At the tail of a quadcopter flown among trees, one bracket must hold two video antennas, a satellite receiver and the rear of the canopy. From the deck's surface (z = 0) and the aircraft's centre, y to the rear, the deck has M2 inserts at (±14.5, 50.5) and (±12.5, 76.5); the antennas' 6 mm sleeves start at (±7, 55.5, 5.5) and point to (±89, 96, 74), each with a lead whose 2.8 mm plug must pass, and must come out again for repair. The canopy's lug bears on a face at y = 50, with an M3x10 screw from behind at z = 40 that needs 4 mm of thread in the lug; the receiver, 18 mm square and 7 g, is taped down at (12.5, 65.5), z = 32. Two 4.2 mm battery leads, 7.2 mm apart, rise through the deck at y = 50.75 and bend forward on a radius of 12.75 mm, which starts 1.05 mm below the deck's surface, and a 16.6 mm wide slot in the tail, open down to a power socket 9.9 mm below the deck, is to be closed. Yearly need: 200.

Sockets at compound angles, a tall post and a shelf in one piece suit powder printing in PA12; at 200 a year no tool is needed.

- **Base:** 2 mm thick on four screws, with a block 12 mm high where the antennas enter.
- **Sockets:** 9 mm deep, 6.2 mm in bore and with 1.5 mm walls. The 0.1 mm gap all round is for silicone adhesive, which peels off for a repair. A 4.4 mm hole below lets the 2.8 mm plug drop through.
- **Post:** 8 x 6 mm. Its 6 mm depth leaves 4 mm of the M3x10 for the canopy's lug.
- **Shelf:** 2 mm thick on a 1.6 mm gusset, since the receiver sits well behind the post.
- **Leads:** an arch 14 mm wide and 6 mm high lets the pair, 11.4 mm over all, rise, but alone is too low for them to turn forward: a plain front edge at y = 50 would press 0.9 mm into both leads and chafe them. So that edge has a 3 mm chamfer, 13 mm wide, from z = 6 at y = 53 to z = 9 at y = 50. An upright back would clear the leads by only 0.2 mm at its foot, so it slopes 1 mm to the rear there. This clears the leads by 0.8 mm all round.
- **Slot:** a tongue 16 mm wide reaches down 9.6 mm and stops 0.3 mm above the socket.

CAD program (CadQuery, mm):

```python
"""Antenna mount. Holds the two video antennas in a V and shuts the tail's slot; its post carries the canopy's tail and the satellite receiver. The deck's surface lies at z = 50 here."""

import cadquery as cq

DECK_Z = 50
LUG_Z = 90
LUG_W = 8
CLEAR = {2: 2.4, 3: 3.4}
BOSS = {2: 6.4, 3: 8}
LEAD_IN = 0.4
PLAY = 0.3  # round what lies in a printed pocket
POWER_Z = 36
XT60 = (16, 8.2)
RIB = 1.6
WHIP_FROM, WHIP_TO = cq.Vector(7, 55.5, 55.5), cq.Vector(89, 96, 124)
WHIP_SLEEVE = 6
SOCKET_WALL, WHIP_SEAT, PIGTAIL_HOLE = 1.6, 9, 4.4  # a u.FL plug, 2.8 across, drops straight through
ANTENNA_PLAY = 0.2  # round a video antenna's sleeve, for silicone adhesive that peels off again
MOUNT_T = 2
MOUNT_SCREWS = [(-14.5, 50.5), (14.5, 50.5), (-12.5, 76.5), (12.5, 76.5)]
POST_Y, POST_LENGTH, POST_TOP = 50, 6, 94
MOUNT_BLOCK = (19, 12, 12)
MOUNT_ARCH = (14, 3, 6)  # over the battery leads: width, depth, height
GPS, GPS_AT = (18, 18, 7), (12.5, 65.5, 82)  # on a shelf under the canopy's tail, far from the boards and radios


def socket_room(d, depth, reach):
    """The seat for an antenna's sleeve, from z = 0 up, with its lead-in and the hole for its pigtail."""
    r, pigtail = (d + ANTENNA_PLAY) / 2, PIGTAIL_HOLE / 2
    return (
        cq.Workplane("XZ")
        .polyline([(0, -reach), (pigtail, -reach), (pigtail, 0), (r, 0), (r, depth - LEAD_IN), (r + LEAD_IN, depth), (r + LEAD_IN, 2 * depth), (0, 2 * depth)])
        .close()
        .revolve(360, (0, 0, 0), (0, 1, 0))
    )


(front_x, front_y), (rear_x, rear_y) = MOUNT_SCREWS[1], MOUNT_SCREWS[3]
ear = BOSS[2] / 2
width, depth, height = MOUNT_ARCH

half = [(width / 2, POST_Y), (width / 2, front_y - ear), (front_x + ear, front_y - ear), (rear_x + ear, rear_y + ear)]
plate = (
    cq.Workplane("XY", origin=(0, 0, DECK_Z))
    .polyline(half + [(-u, v) for u, v in half[::-1]])
    .close()
    .extrude(MOUNT_T)
    .edges("|Z and (<X or >X or >Y)")
    .fillet(3)
    .edges(cq.selectors.BoxSelector((-width / 2 - 1, front_y - ear - 0.5, DECK_Z - 1), (width / 2 + 1, front_y - ear + 0.5, DECK_Z + MOUNT_T + 1)))
    .edges("|Z")
    .fillet(1)
    .faces(">Z")
    .workplane(origin=(0, 0, DECK_Z))
    .pushPoints(MOUNT_SCREWS)
    .hole(CLEAR[2])
)
block = (
    cq.Workplane("XY", origin=(0, POST_Y, DECK_Z))
    .box(*MOUNT_BLOCK, centered=(True, False, False))
    .edges("|Z")
    .fillet(2)
    .faces(">Z")
    .edges()
    .fillet(1.5)
)
upright = (
    cq.Workplane("XY", origin=(0, POST_Y, DECK_Z))
    .box(LUG_W, POST_LENGTH, POST_TOP - DECK_Z, centered=(True, False, False))
    .edges("|Z")
    .fillet(1)
    .faces("<Y")
    .workplane(origin=(0, POST_Y, LUG_Z))
    .hole(CLEAR[3])
)
# this tongue fills the slot over the power socket
tongue = (
    cq.Workplane("XY", origin=(0, rear_y, DECK_Z))
    .rect(XT60[0], 3)
    .extrude(-(DECK_Z - POWER_Z - XT60[1] / 2 - PLAY))
)

# Shelf for the satellite receiver, on a gusset
x, y, z = GPS_AT
left, right, back = x + GPS[0] / 2, x - GPS[0] / 2, y + GPS[1] / 2 - 1
post = POST_Y + POST_LENGTH - 2
shelf = (
    cq.Workplane("XY", origin=(0, 0, z))
    .polyline([(-2, post), (2, POST_Y), (right + 6, post), (left, post), (left, back), (right, back)])
    .close()
    .extrude(-MOUNT_T)
    .edges("|Z and (>X or >Y)")
    .fillet(2)
)
gusset = (
    cq.Workplane(cq.Plane(origin=(0, post - 1, z - MOUNT_T), xDir=(1, 1, 0), normal=(1, -1, 0)))
    .polyline([(0, 0), (0, -14), (22, 0)])
    .close()
    .extrude(RIB / 2, both=True)
)

axis = WHIP_TO - WHIP_FROM
seat = cq.Plane(origin=WHIP_FROM, xDir=cq.Vector(0, 0, 1).cross(axis), normal=axis)
socket = cq.Workplane(seat).circle(WHIP_SLEEVE / 2 + SOCKET_WALL).extrude(WHIP_SEAT)
room = cq.Workplane(obj=socket_room(WHIP_SLEEVE, WHIP_SEAT, 12).val().moved(seat.location))

# the battery leads rise under it, and the pigtails leave between them
arch = (
    cq.Workplane("XY", origin=(0, POST_Y - 1, DECK_Z))
    .box(width, depth + 1, height, centered=(True, False, False))
    .edges("|Y and >Z")
    .fillet(2)
)
# room for the leads' bend: the arch's front edge is chamfered, and its back slopes to the rear at the foot
bend = (
    cq.Workplane("YZ")
    .polyline([(POST_Y - 1, DECK_Z), (POST_Y + depth + 1, DECK_Z), (POST_Y + depth, DECK_Z + height), (POST_Y - 1, DECK_Z + height + depth + 1)])
    .close()
    .extrude((width - 1) / 2, both=True)
)

result = (
    plate.union(block)
    .union(upright)
    .union(tongue)
    .union(shelf)
    .union(gusset)
    .union(socket)
    .union(socket.mirror("YZ"))
    .cut(room)
    .cut(room.mirror("YZ"))
    .cut(arch)
    .cut(bend)
)
```
